The moving jaw of a paving stone clamp is a welded channel, and this part closes its underside; 150 are needed a year. The channel's back is an upright web, 1010 mm long, 96 mm high and 12 mm thick, and a flange of the same section closes the top. Two slide tubes, 50 mm wide, leave the web's inner side 241 mm either side of the jaw's middle, with packings that end level with the web's lower edge. Stones press outward on the jaw with 22 kN spread over 1200 mm, while two bars 37 mm either side of the middle hold it back. At the closest setting, side rails pass at this part's height. They come in to 447 mm from the jaw's middle, and their ends to 32 mm from the web's outer face.

Held near its middle and loaded along its length, the jaw bends most at the centre, with 2.9 kN m. A flange 74 mm wide and 6 mm thick, with its twin above and the web, gives 16.5 cm³ and 176 N/mm², which S355 carries.

Towards the ends the moment falls away: 435 mm out it is 18.3 N/mm × 165² / 2 = 0.25 kN m. So the width tapers from 355 mm outward and drops to 22 mm for the last 70 mm. That leaves 10 mm to the rail ends, and the narrow part begins 12 mm before the rails' inner faces. A full-width end would hit them.

The part is flat with no holes, so it is laser-cut from plate, welded to web and packings, and zinc plated with the jaw.

The part in FreeCAD (millimetres):

```python
"""Lower bedding flange. Its ends are cut back, so that the side rails pass the closed jaw at the narrowest side span."""

import FreeCAD as App
import Part
from FreeCAD import Vector

CHANNEL_L = 1010
CHANNEL_TAPER = 150
BEDDING_FLANGE = 74
RELIEF_L, RELIEF_END = 70, 22
FLANGE_T = 6


def mirrored(half):
    """A whole outline from its right half."""
    return half + [(-x, y) for x, y in reversed(half)]


end = CHANNEL_L / 2
points = mirrored([(end, 0), (end, RELIEF_END), (end - RELIEF_L, RELIEF_END), (end - CHANNEL_TAPER, BEDDING_FLANGE)])
outline = Part.makePolygon([Vector(x, y, 0) for x, y in points + points[:1]])

result = Part.Face(outline).extrude(Vector(0, 0, FLANGE_T))
Part.show(result)
```
